Inside a welded robot platform, two of these run lengthwise under the robot's seat and carry its tilting moment to the ends. Measured from the floor, the belly plate's top is at 260 mm, the deck's underside at 584 mm and the seat plate's underside at 554 mm. The seat reaches 178 mm each way from the middle. The end panels are 1,050 mm apart. Two 12 mm cross members of the same height pass through at 130 mm either side of the middle; they are open from below up to 407 mm. Hoses cross at 420 mm height, 380 mm from the middle, in rubber grommets made for 110 mm holes. The robot's peak moment is 9 kN m, half to each end, shared by the pair. Yearly need: 100.

Everything here lies in one plane, so the rib is laser-cut from 12 mm S355 and needs no bending. It is 1,050 mm long and 324 mm high, filling the space between belly, deck and end panels so that it can be welded on all four sides.

A notch 410 mm wide lets the seat plate rest on the rib at 554 mm. Two slots, 12.4 mm wide and open upward from 407 mm, take the cross members, and the grid holds itself square for welding.

The slots leave the weakest section, 147 mm high. Each rib carries 2.25 kN m there at most: 2,250,000 / (12 x 147² / 6) = 52 MPa, even without help from the plates above and below. Three 110 mm holes lie at 420 mm height, in the middle and 380 mm to either side, where hoses can pass.

The part in FreeCAD (millimetres):

```python
"""Long rib, lying flat: x runs along it from the middle, y is the height above the floor and z the thickness."""

import FreeCAD as App
import Part
from FreeCAD import Vector

SEAT_Z = 592  # the arm's mounting face above the floor
LENGTH = 1430
DECK_Z = 590
SKIN = 6
PLATE = 10
RIB = 12
LEG_L = 180
SIDE_Z = 250
UNDER_DECK = DECK_Z - SKIN
END_Y = LENGTH / 2 - LEG_L
RIB_Y = 130
RIB_HOLE_Z = 420
SEAT_T = 38
RIB_HOLE = 110
RIB_HOLE_AT = 380


def rib_flat(half, crossing, slots_up):
    """The ribs slot into each other, and carry the seat plate in a notch."""
    low, middle = SIDE_Z + PLATE, (SIDE_Z + PLATE + SEAT_Z - SEAT_T) / 2
    flat = Part.makePlane(2 * half, UNDER_DECK - low, Vector(-half, low, 0))
    flat = flat.cut(Part.makePlane(410, 2 * SEAT_T, Vector(-410 / 2, SEAT_Z - SEAT_T, 0)))
    slot = RIB + 0.4
    for x in (crossing, -crossing):
        corner = Vector(x - slot / 2, middle if slots_up else middle - 200, 0)
        flat = flat.cut(Part.makePlane(slot, 200, corner))
    for u in (-RIB_HOLE_AT, 0, RIB_HOLE_AT):
        circle = Part.makeCircle(RIB_HOLE / 2, Vector(u, RIB_HOLE_Z, 0))
        flat = flat.cut(Part.Face(Part.Wire(circle)))
    return flat.Faces[0]


def long_rib_flat():
    return rib_flat(END_Y - PLATE, RIB_Y, True)


flat = long_rib_flat()
thickness = RIB

result = flat.extrude(Vector(0, 0, thickness))
Part.show(result)
```
